- Carries half of a furniture dolly's load across to two rails.
- Datum: centre of the top face, x outward, y across the dolly.
- Rails, 80 mm wide and 20 mm thick, pass underneath at y = ±185.5. Their outer sides are at y = ±225.5 and their ends at x = 58.
- Eight M6 x 48 bolts at x = 39.5 and -33.5, y = ±163.5 and ±207.5. Heads are 15 mm across and 3.5 mm high; necks have ribs 7.2 mm over their crests and 8 mm long, which must grip here. Below the board each bolt takes the rail, a 2.5 mm plate and a 7 mm nut.
- A 3 mm fabric is pulled over the top and all four edges, and no head may be felt through it.
- Load: 2,225 N, at worst all at the middle, with the wheels under y = ±203.5.
- Strip is available up to 130 mm wide.
- 200,000 needed a year.

With the load at the middle and the wheels 407 mm apart, the moment is 226,000 N·mm. A maple section of 116 x 20 mm takes it at about 29 MPa, with the grain running along the board. The 116 mm fits the strip limit and keeps every bolt at least 18 mm from an edge. The length of 451 mm ends flush with the rails.

Recesses of 16 mm, 4.5 mm deep, put the heads 1 mm below the surface. That leaves 15.5 mm of wood for the 8 mm necks, whose ribs bite 0.3 mm into the 6.6 mm holes, and 3 mm of thread beyond the nut.

The long edges and the top edges of the ends are rounded to 3 mm, so the fabric folds without being cut. The lower end edges stay square, since the fabric runs straight on down the rails there. The board is crosscut from moulded strip and finished on a router.

The part in FreeCAD (millimetres):

```python
"""End board. Lies across the rails, +x outward; rounded wherever the carpet folds"""

import FreeCAD as App
import Part
from FreeCAD import Vector

LENGTH, WIDTH = 762, 457  # over the carpet
WOOD_T, EDGE_R = 20, 3
RAIL_W, BOARD_W = 80, 116
CARPET_T = 3
RAIL_L, BOARD_L = LENGTH - 2 * CARPET_T, WIDTH - 2 * CARPET_T
RAIL_Y, BOARD_X = (BOARD_L - RAIL_W) / 2, (RAIL_L - BOARD_W) / 2
CASTER_X = 323
BOLT_PITCH = (73, 44)  # along and across the rail: the usual pattern of 3 in plate casters
BOLT_HOLE = 6.6
RECESS_D, RECESS_H = 16, 4.5
RAIL_HOLES = [
    (s * CASTER_X + i * BOLT_PITCH[0] / 2, j * BOLT_PITCH[1] / 2)
    for s in (-1, 1)
    for i in (-1, 1)
    for j in (-1, 1)
]
BOARD_HOLES = [(x - BOARD_X, y + s * RAIL_Y) for s in (-1, 1) for x, y in RAIL_HOLES if x > 0]

side = Part.makeBox(2 * BOARD_W, BOARD_L, WOOD_T, Vector(-BOARD_W, -BOARD_L / 2, -WOOD_T))
side = side.makeFillet(
    EDGE_R,
    [e for e in side.Edges if e.BoundBox.XLength > 1 and e.BoundBox.ZMax > -WOOD_T / 2],
)

board = Part.makeBox(BOARD_W, BOARD_L, WOOD_T, Vector(-BOARD_W / 2, -BOARD_L / 2, -WOOD_T))
board = board.makeFillet(EDGE_R, [e for e in board.Edges if e.BoundBox.YLength > 1])
board = board.common(side)

cutters = []
for x, y in BOARD_HOLES:
    cutters.append(Part.makeCylinder(BOLT_HOLE / 2, WOOD_T + 2, Vector(x, y, -WOOD_T - 1)))
    cutters.append(Part.makeCylinder(RECESS_D / 2, RECESS_H + 1, Vector(x, y, -RECESS_H)))
board = board.cut(cutters[0].multiFuse(cutters[1:]))

result = board
Part.show(result)
```
